Inside each finger of a robotic hand a bar links the fixed knuckle to the middle phalanx, so that the second joint bends with the first. Twenty are needed a year.

Requirements, measured from the lower pin's axis:
- Two hardened pins of 2.5 mm, 34 mm apart. The bar turns on both, with as little play as will run freely.
- It moves in a slot 4.2 mm wide. A sensor lead of 0.6 mm shares the slot beside the bar, but can bend round its ends.
- A return spring hooks on 22 mm up and 3.1 mm to the back of the bar's centre line. Its wire is 0.45 mm and its pull up to 7.6 N.
- Load along the bar: 80 N, either way.
- 100,000 grasps in a dry laboratory, with no upkeep inside the finger.

The bar needs wide bearings at its ends but a thin middle, because the lead runs beside it. The hubs are therefore 4 mm wide, 0.1 mm clear of the slot on each side, and the shank is 1.8 mm thick, which leaves 1.2 mm on each side for a 0.6 mm lead.

It is milled from stainless 303, which cuts cleanly and needs no coating in the bores. These are reamed to 2.53 mm, about 0.03 mm over the pins. Less the 0.2 mm chamfers, the pressure on a pin is 80 / (2.5 × 3.6) = 9 MPa.

The shank is 2.2 mm wide: 80 / (2.2 × 1.8) = 20 MPa. The spring's pull, 3.1 mm off centre, adds at most 7.6 × 3.1 / 1.45 = 16 MPa.

A small lug with a 1 mm hole takes the spring's hook. Fillets of 1.6 mm join lug and eyes to the shank and suit a 3 mm cutter.

The model, in FreeCAD:

```python
"""Long bar."""

import math

import FreeCAD as App
import Part
from FreeCAD import Vector

PIN_FIT = 2.53
FORK_R = 1.6
LONG_BAR = 34
BAR_EYE = 4.2
BAR_HUB = 3.6
BAR_W = 4
BAR_SHANK = 2.2
BAR_T = 1.8
BAR_LUG = (3.1, 22)
BAR_LUG_R = 1.15
BAR_LUG_HOLE = 1
X = Vector(1, 0, 0)


def at(y, z):
    return Vector(-BAR_T / 2, y, z)


def line(a, b):
    return Part.LineSegment(at(*a), at(*b)).toShape()


def arc(a, through, b):
    return Part.Arc(at(*a), at(*through), at(*b)).toShape()


def fillet(a, b, centre):
    """A fillet arc of FORK_R from a to b around its centre."""
    start, end, middle = at(*a), at(*b), at(*centre)
    bisector = (start - middle) + (end - middle)
    bisector.normalize()
    return Part.Arc(start, middle + bisector * FORK_R, end).toShape()


def cross_hole(shape, y, z, d, half, mouth=0.0):
    """A hole through the shape along X, with chamfers at both mouths."""
    r = d / 2
    shape = shape.cut(Part.makeCylinder(r, 2 * half + 0.4, Vector(-half - 0.2, y, z), X))
    if mouth:
        for side in (-1, 1):
            shape = shape.cut(Part.makeCone(r + mouth, r, mouth, Vector(side * half, y, z), X * -side))
    return shape


length = LONG_BAR
lug = BAR_LUG

# Tangent points of the fillets between the eyes and the shank
eye_r = BAR_EYE / 2
w = BAR_SHANK / 2
c = w + FORK_R
h = math.sqrt((eye_r + FORK_R) ** 2 - c ** 2)
ty = c * eye_r / (eye_r + FORK_R)
tz = h * eye_r / (eye_r + FORK_R)

low = lug[1] - BAR_LUG_R
high = lug[1] + BAR_LUG_R

shank = Part.Wire([
    arc((-ty, tz), (0, -eye_r), (ty, tz)),
    fillet((ty, tz), (w, h), (c, h)),
    line((w, h), (w, low - FORK_R)),
    fillet((w, low - FORK_R), (c, low), (c, low - FORK_R)),
    line((c, low), (lug[0], low)),
    arc((lug[0], low), (lug[0] + BAR_LUG_R, lug[1]), (lug[0], high)),
    line((lug[0], high), (c, high)),
    fillet((c, high), (w, high + FORK_R), (c, high + FORK_R)),
    line((w, high + FORK_R), (w, length - h)),
    fillet((w, length - h), (ty, length - tz), (c, length - h)),
    arc((ty, length - tz), (0, length + eye_r), (-ty, length - tz)),
    fillet((-ty, length - tz), (-w, length - h), (-c, length - h)),
    line((-w, length - h), (-w, h)),
    fillet((-w, h), (-ty, tz), (-c, h)),
])
link = Part.Face(shank).extrude(X * BAR_T)

hubs = [Part.makeCylinder(BAR_HUB / 2, BAR_W, Vector(-BAR_W / 2, 0, z), X) for z in (0, length)]
link = link.multiFuse(hubs).removeSplitter()

for z in (0, length):
    link = cross_hole(link, 0, z, PIN_FIT, BAR_W / 2, 0.2)
link = cross_hole(link, *lug, BAR_LUG_HOLE, BAR_T / 2)

result = link
Part.show(result)
```
